When a child forces a toy robot's arm, the arm must slip on its drive instead of breaking it. The sliding half of that clutch sits on an acetal hub, 13 mm round with two opposite wings 3 mm wide and 17 mm across their tips, between the flat face of an acetal gear, which will be cut to match, and a coil spring 20.8 mm across that presses with 38 N and stiffens by 3.7 N/mm. The gear has a bore of 10.2 mm, and a steel E-clip on the hub, 16 mm across, holds it against the spring. The sliding half must carry the drive's peak of 0.23 N m and slip at 0.3 to 0.5 N m, greased, indoors; two per robot make 120,000 a year.

Slip torque comes from spring force, tooth radius and flank angle. Six radial teeth, 1 mm high with 30° flanks, lie at a mean radius of 8 mm. Riding out compresses the spring to about 42 N. With greased friction of 0.15, 42 N x 8 mm x tan 38.5° gives 0.27 N m, and drag on the wings brings it to about 0.3. As it slips, the gear also rubs on its clip at a mean radius of 6.6 mm, which adds 42 N x 0.15 x 6.6 mm = 0.04 N m and makes about 0.34. That clears the drive's peak; the spread is to be tested.

The wings' tips reach 8.5 mm, past the teeth's mean radius. Driven nearer the centre, the same torque would press harder on the slots, and friction could jam the dog. The bore has 0.3 mm of play on the hub and the slots 0.2 mm on the wings' width.

PA6 is chosen because hub and gear are acetal, and unlike plastics wear each other less. The disc is 22 mm across, enough to seat the spring, and 2.5 mm thick. It is injection moulded, parted at the toothed face.

The model, in FreeCAD:

```python
"""Clutch dog. Slides on the hub's two wings, which drive it as far out as its teeth lie, so that it can't bind there. Greased, it rides out of the arm's gear at 0.3 to 0.5 N m."""

import math
import FreeCAD as App
import Part
from FreeCAD import Vector

PLAY = 0.2
RUN = 0.3
DRAFT = 1
DOG = 2.5
DOG_D = 22
CLUTCH_TOOTH = 1
CLUTCH_FLANK = 30
HUB_ROUND = 13
HUB_WINGS = (17, 3)


def tan(angle):
    return math.tan(math.radians(angle))


def post(d, z0, z1):
    """A round post, d across at z0, drawn to z1; it narrows by the draft."""
    length = z1 - z0
    return Part.makeCone(d / 2, d / 2 - length * tan(DRAFT), length, Vector(0, 0, z0))


def clutch_teeth(z):
    """Six radial teeth that point down from z."""
    half = 0.3 + (CLUTCH_TOOTH + 0.2) / tan(CLUTCH_FLANK)
    x = HUB_ROUND / 2 + 0.3
    section = Part.Face(Part.makePolygon([
        Vector(x, -half, z + 0.2),
        Vector(x, half, z + 0.2),
        Vector(x, 0.3, z - CLUTCH_TOOTH),
        Vector(x, -0.3, z - CLUTCH_TOOTH),
        Vector(x, -half, z + 0.2),
    ]))
    tooth = section.extrude(Vector(2.4, 0, 0))
    return [tooth.rotated(Vector(0, 0, 0), Vector(0, 0, 1), 60 * k) for k in range(6)]


dog = post(DOG_D, 0, DOG).multiFuse(clutch_teeth(0)).removeSplitter()

# The bore's seam lies in a wing slot, so that it doesn't split the bore's wall
bore = Part.makeCylinder((HUB_ROUND + RUN) / 2, DOG).rotated(Vector(0, 0, 0), Vector(0, 0, 1), 90)
width, length = HUB_WINGS[1] + PLAY, HUB_WINGS[0] + RUN
wings = Part.makeBox(width, length, DOG, Vector(-width / 2, -length / 2, 0))
dog = dog.cut(bore.fuse(wings)).removeSplitter()

result = dog
Part.show(result)
```
